- Drives one track of a 6.5 kg pool cleaner. The left one also turns its brush, which turns the right one. 80,000 a year.
- Datum: axle axis, z outboard. The chassis wall is at z = -1.
- Bush: 21.6 mm across at z = -0.3, tapering 0.55° a side to z = 27. Its flange ends at z = -0.3; a keeper sits at z = 27.3.
- Pinions: module 2, 20°, shift +0.3, teeth from z = -0.3 to 9.9. One has 12 teeth, 34 mm off the axis (left wheel only); one has 14, at 32 mm. Their teeth narrow outboard, with a draft of 0.6°.
- Track: inner face at radius 59.3, 38 pitches a turn. Teeth 3.5 high and 4.7 wide, z = 1 to 26.5; guide teeth 7 high, z = 26.5 to 31.5.
- Cover: seats at z = 34.1. Four hooks at 90°, 10 wide, outer face at radius 48.8, barbs to 49.9, catching at z = 28.6.
- Peak 2.5 N m on the 12-tooth pinion, in sandy pool water.

Both pinions must run in one internal gear. With module 2, its tooth count is the pinion's plus the centre distance in millimetres: 12 + 34 and 14 + 32 both give 46.

The peak puts 2.5 / 0.012 = 208 N on the teeth, or 9.6 N m on the wheel. Injection-moulded acetal runs wet without grease and lets ring gear, track teeth and hub come out as one piece. The ring has only about 2 mm behind its roots, so 19 ribs tie it to the toothed drum.

A 2.4 mm web outboard of the gear carries the torque to the track, with eight ribs to keep it flat. The drum stops at z = 25, so the guide teeth run past its face and keep the track from wandering inboard. The bore is 0.3 mm over the bush, and the hub ends 0.3 mm short of the keeper, so it turns freely and silt can wash through. Sand grains under 0.3 mm can still get in, wedge and wear the bore; only a run in sandy water will show how much. Four windows in a collar take the cover's barbs.

CAD program (CadQuery, mm):

```python
"""Front wheel."""

import math
import cadquery as cq

DRAFT = 0.6
WALL = 2.4  # the web
FRONT_Z = 65
BAND = 3
TREAD = 2.7
TOOTH = 3.5
FRONT_TEETH = 38
DRUM = 25
FRONT_R = FRONT_Z - BAND - TREAD
BUSH_D = 21.6
HUB_D = 26
HUB_END = 27
COVER_HOOKS = (0, 90, 180, 270)
HOOK_HALF = 5
HOOK_TIP = 25.4
HOOK_BARB = 28.6
MODULE, SHIFT, BACKLASH, GEAR_FACE = 2, 0.3, 0.35, 11
RING_TEETH = 46


def polar(radius, angle):
    return radius * math.cos(math.radians(angle)), radius * math.sin(math.radians(angle))


def tan(angle):
    return math.tan(math.radians(angle))


def rect(u0, u1, v0, v1):
    return [(u0, v0), (u1, v0), (u1, v1), (u0, v1)]


def outline(plane, corners, w, inset=0.0):
    """A closed wire through counterclockwise corners (u, v), drawn in by inset."""
    points = [cq.Vector(*corner) for corner in corners]
    tips = []
    for i, point in enumerate(points):
        come, go = (point - points[i - 1]).normalized(), (points[(i + 1) % len(points)] - point).normalized()
        tips.append(point + cq.Vector(-come.y - go.y, come.x + go.x) * (inset / (1 + come.dot(go))))
    return cq.Workplane(plane).workplane(offset=w).polyline([(p.x, p.y) for p in tips]).close().val()


def ruled(wires):
    """A loft with straight sides, whose flat sides are true planes."""
    faces = []
    for face in cq.Solid.makeLoft(wires, True).Faces():
        ends = [(e.startPoint(), e.endPoint()) for e in face.Edges()]
        straight = all(abs(e.Length() - (b - a).Length) < 1e-7 for e, (a, b) in zip(face.Edges(), ends))
        if face.geomType() == "BSPLINE" and straight:
            face = cq.Face.makeFromWires(cq.Wire.assembleEdges([cq.Edge.makeLine(a, b) for a, b in ends]))
        faces.append(face)
    return cq.Solid.makeSolid(cq.Shell.makeShell(faces))


def prism(plane, corners, start, end, draft=DRAFT):
    """An outline extruded from start to end; it narrows by the draft, or widens if that is negative."""
    return ruled([outline(plane, corners, start), outline(plane, corners, end, (end - start) * tan(draft))])


def post(diameter, start, end, draft=DRAFT):
    """A boss or cored hole that has its diameter at start and narrows toward end."""
    length = abs(end - start)
    return cq.Solid.makeCone(
        diameter / 2, diameter / 2 - length * tan(draft), length, cq.Vector(0, 0, start), cq.Vector(0, 0, end - start)
    )


def turned(profile):
    """A profile (r, z) revolved about z."""
    return cq.Workplane("XZ").polyline(profile).close().revolve(360, (0, 0), (0, 1))


def around(shape, angles):
    return cq.Workplane("XY").newObject([shape.rotate((0, 0, 0), (0, 0, 1), angle) for angle in angles])


def cogs(count, root, crest, root_width, crest_width, first=0.0):
    """The corners of a ring of straight-sided teeth."""
    steps = [(root, -root_width), (crest, -crest_width), (crest, crest_width), (root, root_width)]
    return [polar(r, first + 360 * k / count + math.degrees(math.asin(width / 2 / r))) for k in range(count) for r, width in steps]


def involute(teeth, root, tip, extra, z):
    """A wire with involute teeth, the first on +x; extra is added to their thickness on the pitch circle."""
    pitch, pressure = MODULE * teeth / 2, math.radians(20)
    base = pitch * math.cos(pressure)
    thick = MODULE * (math.pi / 2 + 2 * SHIFT * math.tan(pressure)) + extra
    inv = lambda a: math.tan(a) - a
    half = lambda r: math.degrees(thick / 2 / pitch + inv(pressure) - inv(math.acos(min(base / r, 1))))
    middle = (root + tip) / 2
    wire = cq.Workplane("XY", origin=(0, 0, z)).moveTo(*polar(root, -half(root)))
    for k in range(teeth):
        mid, step = 360 * k / teeth, 360 / teeth
        wire = (
            wire.threePointArc(polar(middle, mid - half(middle)), polar(tip, mid - half(tip)))
            .lineTo(*polar(tip, mid + half(tip)))
            .threePointArc(polar(middle, mid + half(middle)), polar(root, mid + half(root)))
        )
        if k < teeth - 1:
            wire = wire.lineTo(*polar(root, mid + step - half(root)))
    return wire.close().val()


def gear(teeth, root, tip, extra, start, end):
    """The gaps of a ring; they narrow outboard by the draft, so that the flanks meet all across."""
    slim = (end - start) * tan(DRAFT)
    return ruled([involute(teeth, root - k * slim, tip - k * slim, extra - 2.4 * k * slim, z) for k, z in ((-0.5, start), (0.5, end))])


def drum(teeth, radius, start, end):
    """The toothed drum of a wheel, with a groove on +x."""
    return prism("XY", cogs(teeth, radius - TOOTH - 0.3, radius, 3.4, 2.9, 180 / teeth), start, end, 0.55)


def hook_windows():
    return around(prism("YZ", rect(-HOOK_HALF - 1.2, HOOK_HALF + 1.2, HOOK_TIP + 0.2, HOOK_BARB + 0.15), 47, 75, -DRAFT), COVER_HOOKS)


def web_window():
    """An opening in the web, with rounded corners (x, y, radius)."""
    corners = [(21, -5, 3), (41, -21, 4), (45, 0, 44), (41, 21, 4), (21, 5, 3)]
    window = cq.Workplane("XY", origin=(0, 0, GEAR_FACE)).polyline([corner[:2] for corner in corners]).close().extrude(WALL)
    for x, y, radius in corners:
        window = window.edges(cq.selectors.NearestToPointSelector((x, y, GEAR_FACE + WALL / 2))).fillet(radius)
    return window.val()


web, ring = GEAR_FACE + WALL, MODULE * RING_TEETH / 2

part = cq.Workplane(obj=drum(FRONT_TEETH, FRONT_R, 0, DRUM))
part = part.cut(post(106.6, 0, GEAR_FACE)).cut(post(106.8, DRUM, web))
part = part.union(turned([(40, 0), (51.2, 0), (51.3, GEAR_FACE), (40, GEAR_FACE)]))
part = part.union(
    around(prism("XY", rect(50.6, 54, -0.8, 0.8), GEAR_FACE, 0.5, -DRAFT), [])
    if False
    else around(
        ruled(
            [
                outline("XY", rect(50.6, 54, -0.8, 0.8), GEAR_FACE),
                outline("XY", rect(50.6, 54, -0.8, 0.8), 0.5, (GEAR_FACE - 0.5) * tan(DRAFT)),
            ]
        ),
        [360 * (k + 0.25) / (FRONT_TEETH // 2) for k in range(FRONT_TEETH // 2)],
    )
) if False else part.union(
    around(
        ruled([outline("XY", rect(50.6, 54, -0.8, 0.8), z, (GEAR_FACE - z) * tan(DRAFT)) for z in (GEAR_FACE, 0.5)]),
        [360 * (k + 0.25) / (FRONT_TEETH // 2) for k in range(FRONT_TEETH // 2)],
    )
)  # ribs behind the ring gear
part = part.cut(gear(RING_TEETH, ring - 1.1, ring + MODULE * (1.25 + SHIFT), BACKLASH / 2, 0, GEAR_FACE))
part = part.union(turned([(49, web), (51.3, web), (51.05, 34), (49.25, 34)]))
part = part.union(
    turned([(0, 0), (HUB_D / 2, 0), (HUB_D / 2 + 0.1, GEAR_FACE), (HUB_D / 2 + 0.1, web), (HUB_D / 2 - 0.1, HUB_END), (0, HUB_END)])
)
part = part.cut(around(web_window(), COVER_HOOKS))
for y in (-4.2, 4.2):
    part = part.union(around(prism("XY", rect(12, 49.6, y - 0.8, y + 0.8), web, 22), range(45, 360, 90)))
part = part.cut(post(BUSH_D + 0.3, 0, HUB_END, 0.55)).cut(post(BUSH_D + 1.3, 0, 1, 45))
part = part.cut(hook_windows())

result = part
```
